Beside some of its suction cups, a robot gripper has sprung rests that steady car panels and castings. The end that touches the work wears, and must be cheap to renew.

- It screws into the end of a steel stem, 17 mm in diameter with two flats, with a G1/4 thread 12 mm deep.
- The stem is pushed out by a spring: 30 N at full reach, 55 N when pressed in by 25 mm.
- It must not mark bare aluminium.
- Parts are dusty and below 50 °C.
- Nothing on the tip may stand out beyond the stem's diameter.
- Eight are fitted each year, plus spares.

Soft against aluminium, tough and easy to cut: that points to acetal. The tip is turned in one piece from bar, thread included, so renewing it means unscrewing one part.

The head is 17 mm across, as wide as the stem, and 5 mm high. A 1 mm chamfer takes off the edge that could scratch and leaves a flat face of 15 mm. At 55 N that face presses with only 0.3 MPa.

A round head would give a spanner no hold: a new tip could only be made finger-tight, and the robot's jolts might work it loose. So two flats are milled on the head, 15 mm apart and over its full height. The stem's flats are as far apart, so one size of spanner holds the stem and turns the tip. The flats just touch the rim of the 15 mm face and leave no chamfer there, so those two corners are broken by 0.3 mm, or they could scratch. That takes only about 1% of the face.

The threaded end is 9 mm long, so it stops short of the bottom of the 12 mm thread and the head seats on the stem. Under the head, a neck 11 mm in diameter and 2.7 mm long lets the threading tool run out. It is below the thread's core, so it can't foul the stem's first turns.

The part in FreeCAD (millimetres):

```python
"""Rest tip."""

import FreeCAD as App
import Part
from FreeCAD import Vector

G14 = 13.16
STEM, STEM_FLATS = 17, 15
TIP_H, TIP_THREAD, TIP_RELIEF, TIP_NECK = 5, 9, 2.7, 11
TIP_BREAK = 0.3  # of the corners between the flats and the face


def turned(profile):
    """A profile of (radius, z), revolved about z."""
    points = [Vector(0, r, z) for r, z in profile]
    outline = Part.Face(Part.makePolygon(points + points[:1]))
    return outline.revolve(Vector(0, 0, 0), Vector(0, 0, 1), 360)


head, flat, neck, thread = STEM / 2, STEM_FLATS / 2, TIP_NECK / 2, G14 / 2
tip = turned([(0, TIP_H), (head - 1, TIP_H), (head, TIP_H - 1), (head, 0), (neck, 0), (neck, -TIP_RELIEF), (thread, -TIP_RELIEF),
              (thread, 1 - TIP_THREAD), (thread - 1, -TIP_THREAD), (0, -TIP_THREAD)])

# two flats for a spanner, with broken corners
points = [Vector(-STEM, y, z) for y, z in [
    (-flat, -STEM), (flat, -STEM), (flat, TIP_H - TIP_BREAK), (0, TIP_H - TIP_BREAK + flat), (-flat, TIP_H - TIP_BREAK)]]
flats = Part.Face(Part.makePolygon(points + points[:1])).extrude(Vector(2 * STEM, 0, 0))

result = tip.common(flats)
Part.show(result)
```
